- Closes the top of a long, low cover over a belt drive on a benchtop machine, and keeps drips and fingers out.
- Datum: the front panel's outer face and the deck.
- The front panel is 600 mm wide, 80 high and 3 thick. An end panel, also 3 thick, stands flush with each of its ends. The edges of all three can be cut to suit this part.
- A 5 mm wide prop, 500 mm long, supports it from below at 77 mm above the deck, 140 to 145 mm behind the datum face.
- A carrier passes 86 mm above the deck, and a lift arm moves 157 mm behind the datum face.
- A hand may press on it with 50 N.
- The cover must look clean and be easy to wipe. Five a year.

A flat panel needs no mould or bending, so I cut it by laser from 3 mm opal white acrylic. It lies with its upper face 80 mm above the deck, flush with the front panel and 6 mm below the carrier. It ends 152 mm behind the front face, past the prop and 5 mm short of the lift arm.

Tabs locate it while the cement sets. Two tabs, each 110 mm wide, pass through the front panel and stand out 0.5 mm. A 50 mm tab at each end enters the end panel and finishes flush. The neighbours' notches are cut 0.2 mm wider.

Between front panel and prop the span is 137 mm. A 50 N press, spread over a strip as wide as the span, gives 50 x 137 / 4 / 205 = 8 MPa, low for acrylic.

The part in build123d (millimetres):

```python
"""Cover top. Origin: the middle of the front panel's outer face, at the height of this part's underside, 77 mm above the deck; y runs to the rear."""

from build123d import *

SIDES = (-1, 1)
COVER_W = 600
COVER_D = 152
COVER_T = 3
TOP_TAB_X = 135
TOP_TAB_W = 110
TOP_TAB_PROUD = 0.5
END_TAB_W = 50

with BuildPart() as panel:
    with BuildSketch():
        with Locations((0, (COVER_D + COVER_T) / 2)):
            Rectangle(COVER_W - 2 * COVER_T, COVER_D - COVER_T)
            Rectangle(COVER_W, END_TAB_W)
        with Locations(*[(side * TOP_TAB_X, COVER_T) for side in SIDES]):
            Rectangle(TOP_TAB_W, 2 * (COVER_T + TOP_TAB_PROUD))
    extrude(amount=COVER_T)

result = panel.part
```
